An installer brings a copper supply wire, anything from 14 to 6 AWG (up to about 4.7 mm across), to a flat tinned terminal in an outdoor electrical box, and this part clamps it there. It carries 3 A. The datum is the axis of an M5 × 25 screw where it meets the terminal's face. The screw passes down through the part under a 1.2 mm spring washer, through the 0.8 mm terminal, and needs at least 6 mm of thread below. Push-on tabs stand with inner faces 9.1 mm to either side. A wall lies 8.6 mm behind the axis, and the deck ends 24 mm in front, the side the wire comes from. Two moulded cheeks, 12.6 mm apart and 16 mm in front of the axis, can keep the part from turning while the wire is tightened. 6,000 a year.

Nothing here needs more than a drilled block, so I saw it from 12 × 16 mm bar of 6061-T6 aluminium and tin it, since bare aluminium against copper corrodes outdoors.

The 12 mm width leaves 0.3 mm to each cheek, so the cheeks take the torque of the wire's screw. The 16 mm height leaves 7 mm of the M5 screw for the thread below. The length is 26 mm, from 6 mm behind the axis to 20 mm in front.

A 7 mm bore takes the largest wire with room for splayed strands, and its mouth is countersunk to 8.5 mm to guide them in. It lies low, with a 2 mm floor, which leaves 7 mm of metal above it for the M6 set screw's thread. The bore is 13 mm deep, and its drill point stops about 2 mm short of the 5.5 mm hole for the clamping screw.

The part in CadQuery (millimetres):

```python
"""Line lug."""

import cadquery as cq

CLEAR = {3: 3.2, 4: 4.5, 5: 5.5, 12: 13}
LUG_W, LUG_H, LUG_ENDS = 12, 16, (-6, 20)  # stock bar; takes 14 to 6 AWG
LUG_BORE, LUG_DEPTH, LUG_MOUTH, LUG_BORE_Z, LUG_SCREW, LUG_SCREW_Y = 7, 13, 8.5, 5.5, 6, 13
LUG_POINT = 0.3 * LUG_BORE

lug = (
    cq.Workplane("XY", origin=(0, sum(LUG_ENDS) / 2, 0))
    .box(LUG_W, LUG_ENDS[1] - LUG_ENDS[0], LUG_H, centered=(True, True, False))
)
lug = lug.cut(cq.Workplane("XY").circle(CLEAR[5] / 2).extrude(LUG_H))

# wire bore with its countersunk mouth and drill point
lug = (
    lug.copyWorkplane(cq.Workplane("ZX", origin=(0, LUG_ENDS[1], LUG_BORE_Z)))
    .cskHole(LUG_BORE, LUG_MOUTH, 90, depth=LUG_DEPTH)
)
point = cq.Solid.makeCone(
    LUG_BORE / 2,
    0,
    LUG_POINT,
    pnt=cq.Vector(0, LUG_ENDS[1] - LUG_DEPTH, LUG_BORE_Z),
    dir=cq.Vector(0, -1, 0),
)
lug = lug.cut(cq.Workplane(obj=point))

# hole for the wire's set screw, down to the bore's axis
lug = (
    lug.copyWorkplane(cq.Workplane("XY", origin=(0, LUG_SCREW_Y, LUG_H)))
    .hole(LUG_SCREW, LUG_H - LUG_BORE_Z)
)

result = lug
```
